The sides of an AGV's lifting hood are closed by removable covers, and this is the middle one on each side. Heights count from the frame's lower edge. Horizontal rails, 50 mm square, have their centre lines at 25 and 649 mm, and the roof's top face is at 679 mm; the cover should hide the roof's edge. Upright tubes, also 50 mm wide, are centred 520 mm either side of the middle, and the next cover starts on the same centre line. All four tubes can be drilled and tapped. A fixed guard stands 60 mm behind the cover. People may lean on it with 300 N, and one person must be able to take it off. Ten a year.

A flat sheet is enough, because the frame holds it on all four sides. In 3 mm S235 it weighs 16.6 kg, which one person can lift off. Held at its edges, it gives 0.016 × 300 N × 624² / 519,000 N·mm = 3.6 mm when someone leans on it, far short of the guard.

It is 1,038 mm wide, which leaves a 2 mm joint to the next cover, and 679 mm high, up to the roof's top.

Eight M5 screws hold it, three on each rail and one halfway up each upright. The outer ones stand 12 mm from the joint's centre line, so the screws of both covers find room on one 50 mm tube. The holes are 5.5 mm. Everything is cut by laser in one go, with no bends.

The model, in CadQuery:

```python
"""Middle panel. The origin is the middle of its back face, 339.5 above the frame's lower edge; y points up and z outward."""

import cadquery as cq

HOOD_Z = 949
ROOF_Z = 1628
SKIN_T, ROOF_T = 3, 5
PANEL_SEAM, PANEL_GAP = 520, 2
CLEAR = {3: 3.4, 4: 4.5, 5: 5.5, 6: 6.6, 8: 9, 10: 11, 12: 13.5, 16: 17.5}  # ISO 273
RAIL = (50, 50, 5, 8)
HOOD_TOP = ROOF_Z - ROOF_T
PANEL_EDGE = 12  # from a side panel's seam to its screws


def grid(dx, dy, at=(0, 0), nx=2, ny=2):
    return [(at[0] + (i - (nx - 1) / 2) * dx, at[1] + (j - (ny - 1) / 2) * dy) for i in range(nx) for j in range(ny)]


MID_PANEL_W = 2 * PANEL_SEAM
RAIL_PITCH = HOOD_TOP - HOOD_Z - RAIL[1]
MID_PANEL_SCREWS = [p for p in grid(MID_PANEL_W / 2 - PANEL_EDGE, RAIL_PITCH / 2, nx=3, ny=3) if p != (0, 0)]

result = (
    cq.Workplane("XY")
    .box(MID_PANEL_W - PANEL_GAP, ROOF_Z - HOOD_Z, SKIN_T, centered=(True, True, False))
    .faces(">Z")
    .workplane(origin=(0, 0, SKIN_T))
    .pushPoints([(x, y - ROOF_T / 2) for x, y in MID_PANEL_SCREWS])
    .hole(CLEAR[5])
)
```
